In a small box lock, this piece keeps the bolt from sliding unless the key is turning. Origin on the key's axis, x right, y up.

- It swings on a fixed 2.5 mm post at (-9, 1.5).
- A 2 mm stump on the bolt stands at (10, -0.5) when locked and (14, -0.5) when open. It must be held at both, and pass freely between them while the key acts.
- The key's bit sweeps a full circle of 5 mm radius and lifts the piece.
- A coil spring, 3 mm outside and 2.4 mm inside, stands at x = -19.6 from y = -11.2 up to y = -3.5. It pushes up with about 1.2 N, rising 0.5 N per mm.
- The layer is 1.7 mm thick. A fixed pad fills it above y = -0.5 left of x = -12.3. The roof is at y = 7.2, or 6.2 from x = -12.5 to -6.5.

The lock is greased and closed for good. 3,000 a year.

The lever carries its spring, the key's lift and any push on the locked bolt. The push bends it most at the 1.5 mm neck above the belly, 3.8 mm off the line of the push, with about 7 MPa per newton. Half-hard sheet yields at about 300 MPa, so at some 40 N; 1.5 mm brass C260 is ample, and leaves 0.2 mm of play in its layer. It is laser-cut, its pivot hole drilled to 2.7 mm, and tumbled to take off burrs.

Right of the pivot, a straight lower edge rests on the stump. A tooth 1.4 mm wide at its tip hangs from it at x = 12, between the stump's two places, with 0.35 mm of play on the left and 0.3 mm on the right. It reaches 0.4 mm below the stump's centre, so the stump meets its flank and not its corner.

The tooth's left flank is undercut by 8 degrees, from x = 11.3 at the tip to x = 11.5 at the root, to hold the locked bolt. On an upright flank, a push towards open would act 2 mm below the pivot's centre, and so turn the lever upward. The spring resists with 1.2 x 10.6 = 12.7 N mm, which about 6 N on the bolt would overcome; beyond that only friction would hold, and the lock is greased. Square to the undercut flank, the push passes 0.8 mm above the pivot's centre and presses the lever down. The right flank stays upright, since a push towards locked turns the lever down anyway.

The belly above the key is cut to the bit's own 5 mm radius, as it lies when the lever is lifted by 8.5 degrees. The bit then holds it steady while the bolt moves. At the tooth that is 21 x sin 8.5 = 3.1 mm of lift, against the 1.4 mm needed.

The tail drops below the fixed pad to reach the spring, and a 1.4 mm tang stands 2 mm into the coil.

The model, in CadQuery:

```python
"""Lever."""

import cadquery as cq

BIT_R = 5
BRASS_T = 1.5
LOCK_PLAY = 0.1
GATE_PLAY = 0.3
THROW = 4
PIVOT_X, PIVOT_Y, PIVOT_D = -9, 1.5, 2.5
STUMP_X = 10
STUMP_Y = -0.5
STUMP_D = 2
LEVER_LIFT, LEVER_TAIL_Y, TOOTH_L = 8.5, -3.5, 1.4  # the lift in degrees
TOOTH_UNDERCUT = 0.2  # of the left flank at its root, which makes 8 degrees
SPRING_X = -19.6

rest, tooth, tip = STUMP_Y + STUMP_D / 2, THROW - STUMP_D - 2 * GATE_PLAY, STUMP_X + THROW + 1.5
left, right = STUMP_X + (THROW - tooth) / 2, STUMP_X + (THROW + tooth) / 2  # the tooth's flanks, at its tip
belly = (cq.Location((PIVOT_X, PIVOT_Y, 0), (0, 0, -LEVER_LIFT)) * cq.Location((-PIVOT_X, -PIVOT_Y, 0))).toTuple()[0]

lever = (
    cq.Workplane("XY")
    .polyline([(PIVOT_X, PIVOT_Y), (-5.5, PIVOT_Y), (-2.7, 3), (3, 2.2), (6, rest), (tip, rest), (tip, 2.2), (3, 4.8), (-3, 5.6), (PIVOT_X, 4.4)])
    .close()
    .extrude(BRASS_T)
    # the belly, which the bit lifts
    .moveTo(belly[0], belly[1])
    .circle(BIT_R)
    .cutThruAll()
    # the tooth, which holds the stump at either end; on its undercut flank, the locked bolt's push presses the lever down
    .polyline([(left, rest - TOOTH_L), (right, rest - TOOTH_L), (right, rest + TOOTH_L), (left + 2 * TOOTH_UNDERCUT, rest + TOOTH_L)])
    .close()
    .extrude(BRASS_T)
    # the tail, with a tang in the spring
    .moveTo(SPRING_X, LEVER_TAIL_Y)
    .rect(1.4, 4)
    .extrude(BRASS_T)
    .polyline([(SPRING_X - 1.5, LEVER_TAIL_Y), (PIVOT_X - 2, LEVER_TAIL_Y), (PIVOT_X + 1, PIVOT_Y - 2), (PIVOT_X, PIVOT_Y), (PIVOT_X - 3, LEVER_TAIL_Y + 2),
               (SPRING_X - 1.5, LEVER_TAIL_Y + 2)])
    .close()
    .extrude(BRASS_T)
    .moveTo(PIVOT_X, PIVOT_Y)
    .circle(3)
    .extrude(BRASS_T)
    .moveTo(PIVOT_X, PIVOT_Y)
    .circle(PIVOT_D / 2 + LOCK_PLAY)
    .cutThruAll()
)

result = lever
```
